A solenoid valve's terminal box needs a removable cover that guards 100 V terminals from fingers, oil splash and dust, and shows from above when a lamp inside is lit. From the box's centre at rim level, the rim spans x ±22.2 by y ±14.2 mm, narrows to x ±10.7, and ends in ears of x ±15 from y ±26.3 to ±36.7, with conduit bosses at y ±37 and holes for 2.9 mm tapping screws at x ±12, y ±31; a 2 mm foam seal, open inside over x ±19.2 by y ±11.2 and x ±7.7 by y ±33.7, must be squeezed to 1.3 mm. The lamp is at x 15, y 0.5 on a board 24.4 mm down, a 1.6 mm wide key reaches in to x 5.3 at y -19, 1 mm below the rim, a 0.3 mm nameplate goes on top, and 3,000 are built yearly.

One clear moulding can be cover, lens and light pipe at once, and 3,000 a year pays for the tool. Polycarbonate is clear and tough, and I take a V0 flame-retardant grade because live terminals lie below.

The light pipe is 3 mm in diameter and 18 mm long, which leaves 7.7 mm above the board for the lamp. Its 4 mm lens stands 0.3 mm above the plate, flush with the nameplate.

Four pads, 1.3 mm high, meet the box's ears and set the foam's squeeze.

The plate is 1.2 mm thick and held only near its ends, so the foam would bow it. Two long ribs, 5 mm deep, limit that: at full depth each has a second moment of about 13 mm⁴, against 3.1 mm⁴ for the plate at its waist. Two cross ribs stiffen the wide middle.

One long rib is notched over the box's key; turned round, the other lands on it, so the pipe always meets the lamp.

CAD program (CadQuery, mm):

```python
"""Lid. Its origin is on the plate's underside, 1.3 mm above the box's rim."""

import cadquery as cq

ENDS = (-1, 1)
MOULD_DRAFT = 0.5
PILOT_END = 37
GASKET_GAP = 1.3
BOX_R = 1.2
BOX_CORNER_R = 4
BOX_STEPS = [(22.5, 14.5), (11, 26), (15.3, PILOT_END)]  # half width and end of the middle, the waist and the head
LID_T, NAMEPLATE_T, LID_INSET, LID_HOLE_D = 1.2, 0.3, 0.3, 3.2
LID_SCREWS = [(x * 12, y * 31) for x in ENDS for y in ENDS]
LID_PADS, LID_PAD, RIB_T, RIB_H, RIB_R = (26.2, 63), (3.6, 9.5), 1.3, 5, 0.6
LONG_RIBS, CROSS_RIBS = (12, 64), (18, 35.5)  # spacing and length
LAMP_AT, LAMP_D = (15, 0.5), 4
LIGHT_PIPE_D, LIGHT_PIPE_L = 3, 18
KEY_Y, KEY_T = -19, 2.2  # a rib in the box and a notch in the lid, which goes on one way only


def block(x, y, z):
    """A box between two values on each axis."""
    size = (x[1] - x[0], y[1] - y[0], z[1] - z[0])
    return cq.Workplane("XY", origin=(x[0], y[0], z[0])).box(*size, centered=False)


def mirrored(half):
    return half + [(-u, v) for u, v in reversed(half)]


def box_plate(inset, thickness):
    (middle, a), (waist, b), (head, end) = [(x - inset, y) for x, y in BOX_STEPS]
    quarter = [(middle, a - inset), (waist, a - inset)]
    quarter += [(waist, b + inset), (head, b + inset), (head, end - inset)]
    outline = mirrored([(x, -y) for x, y in reversed(quarter)] + quarter)
    plate = cq.Workplane("XY").polyline(outline).close().extrude(thickness)
    for (x, y), radius in zip(quarter, (BOX_CORNER_R - inset, BOX_R + inset, BOX_R)):
        plate = (
            plate.edges("|Z")
            .filter(lambda e: abs(abs(e.Center().x) - x) + abs(abs(e.Center().y) - y) < 0.01)
            .fillet(radius)
        )
    return plate


# the ribs cross and leave a window in the middle
rib_outline = (
    cq.Sketch()
    .push([(x * LONG_RIBS[0] / 2, 0) for x in ENDS])
    .rect(RIB_T, LONG_RIBS[1])
    .push([(0, y * CROSS_RIBS[0] / 2) for y in ENDS])
    .rect(CROSS_RIBS[1], RIB_T)
    .push([(0, 0)])
    .rect(LONG_RIBS[0], CROSS_RIBS[0])
    .clean()
    .reset()
    .vertices(cq.selectors.BoxSelector((-LONG_RIBS[0], -CROSS_RIBS[0], -1), (LONG_RIBS[0], CROSS_RIBS[0], 1)))
    .fillet(RIB_R + 0.1)
    .reset()
)
rib_window = (
    cq.Sketch()
    .rect(LONG_RIBS[0] - RIB_T, CROSS_RIBS[0] - RIB_T)
    .vertices()
    .fillet(RIB_R + 0.1)
    .reset()
)
ribs = (
    cq.Workplane("XY")
    .placeSketch(rib_outline)
    .extrude(-RIB_H, taper=MOULD_DRAFT)
    .cut(cq.Workplane("XY").placeSketch(rib_window).extrude(-RIB_H, taper=-MOULD_DRAFT))
)

# the lamp's lens
lens = cq.Workplane("XY").center(*LAMP_AT).circle(LAMP_D / 2).extrude(LID_T + NAMEPLATE_T)
light_pipe = (
    cq.Workplane("XY").center(*LAMP_AT).circle(LIGHT_PIPE_D / 2).extrude(-LIGHT_PIPE_L, taper=MOULD_DRAFT)
)
lid = box_plate(LID_INSET, LID_T).union(lens).union(light_pipe).union(ribs)

# the feet of the ribs and of the light pipe
lid = lid.edges(
    cq.selectors.BoxSelector((-8, -33, -0.01), (8, 33, 0.01))
    + cq.selectors.BoxSelector((-18, -11, -0.01), (18, 11, 0.01))
).fillet(RIB_R)

pad = cq.Sketch().rect(*LID_PAD).vertices().fillet(1.4).reset()
pads = cq.Workplane("XY").rarray(*LID_PADS, 2, 2).placeSketch(pad).extrude(-GASKET_GAP)
lid = lid.union(pads)
lid = lid.cut(block((0, LONG_RIBS[0]), (KEY_Y - KEY_T, KEY_Y + KEY_T), (-RIB_H, -GASKET_GAP)))
screw_holes = (
    cq.Workplane("XY", origin=(0, 0, LID_T))
    .pushPoints(LID_SCREWS)
    .circle(LID_HOLE_D / 2)
    .extrude(-(LID_T + GASKET_GAP))
)

result = lid.cut(screw_holes)
```
